We need the piece that holds the power switch and charging socket in the rear wall of a round floor robot. Heights are from the floor, radii from the body's vertical axis.

The outer wall has a radius of 139 at height 24 and leans in 1°. Its opening starts at height 24, 24.8 wide, and narrows to 20.2 at height 68.1. The chassis's rim meets the wall at height 24, and a tongue on it, between radii 136.5 and 137.6, runs across the opening up to height 26. Below, two posts on the chassis have facing grooves, 30.2 apart at their bottoms and 2.06 wide there, centred on radius 132.2. They run from height 15 up to 36 and are open at the top. Two lugs on the shell stand behind the piece at radius 131, from height 63 up, 9 to each side of the middle.

The rocker switch has a 19 x 12.7 body that snaps into its cut-out, a 21 x 15 flange, and stands 5.1 proud. The socket has an M8 thread and a nut behind. Fingers and a plug push and pull on both daily. Nothing should stick out of the wall. 30,000 a year.

The panel has to drop into the grooves before the shell comes down over it, so it starts as a flat plate, 2 thick and 30 wide, from height 15 to 68. The grooves hold its foot both ways, and the lugs back its top when someone pushes the switch or a plug.

The plate's face lies at radius 133.2. That leaves a recess a little over 5 deep, and the rocker ends about level with the wall. A frame about 1.5 thick surrounds the recess, follows the opening's taper with a small gap, and is cut to the wall's own curve so that it finishes flush. It starts at height 26.2, just above the rim's tongue, so a groove 2.2 high and about 1.4 deep shows below it.

The switch goes at height 54 in a cut-out of 12.8 x 19.1, long side upright, and the socket below it at 34.5 in an 8.2 hole. Both flanges fit on the recess floor.

At 30,000 a year I mould it in ABS. It draws straight out along the recess, with the mould parted in the plate, so no slides are needed.

CAD program (CadQuery, mm):

```python
"""Switch panel. X runs along it, Y is the height from the floor, and Z points out of the body, from 0 at the plate's face (radius 133.2)."""

from math import radians, tan
import cadquery as cq

DRAFT = 1
SHUT_OFF = 3
BODY_R = 139
HEIGHT = 88
SEAM_Z = 24
PANEL_R, PANEL_W, PANEL_ZS = 133.2, 22, (15, 68)  # the recess for switch and socket, on the right rear
SWITCH_Z, JACK_Z = 54, 34.5


def lean(height, angle=DRAFT):
    return height * tan(radians(angle))


def panel_edge(z):
    """Half the width of the switch panel's frame, which narrows toward its top."""
    return PANEL_W / 2 + lean((SEAM_Z + PANEL_ZS[1]) / 2 - z, SHUT_OFF)


def frame(z0, z1, inset=0):
    x0, x1 = panel_edge(z0) - inset, panel_edge(z1) - inset
    return cq.Sketch().polygon([(x0, z0), (x1, z1), (-x1, z1), (-x0, z0), (x0, z0)])


# A recess with the cut-outs for a 19 x 13 rocker switch and a 5.5 x 2.1 socket with M8 thread
(bottom, top), half = PANEL_ZS, PANEL_W / 2

# The body's drafted wall, turned about its upright axis behind the panel
body = (
    cq.Workplane("YZ", origin=(0, 0, -PANEL_R))
    .polyline([(SEAM_Z, 0), (SEAM_Z, -BODY_R), (HEIGHT, lean(HEIGHT - SEAM_Z) - BODY_R), (HEIGHT, 0)])
    .close()
    .revolve(360, (0, 0), (1, 0))
)

recess = (
    cq.Workplane("XY", origin=(0, 0, 7))
    .placeSketch(frame(SEAM_Z + 3.5, top - 1.5, 1.5).vertices().fillet(2).reset())
    .extrude(-7, taper=DRAFT)
)

plate = (
    cq.Workplane("XY", origin=(0, (bottom + top) / 2, -2))
    .rect(2 * (half + 4), top - bottom)
    .extrude(2)
    .edges("|Z")
    .fillet(1)
)

cutouts = (
    cq.Workplane("XY", origin=(0, 0, -2))
    .center(0, SWITCH_Z)
    .rect(12.8, 19.1)
    .center(0, JACK_Z - SWITCH_Z)
    .circle(8.2 / 2)
    .extrude(2)
)

result = (
    cq.Workplane("XY")
    .placeSketch(frame(SEAM_Z + 2.2, top))
    .extrude(7, taper=DRAFT)
    .intersect(body)
    .cut(recess)
    .union(plate)
    .cut(cutouts)
)
```
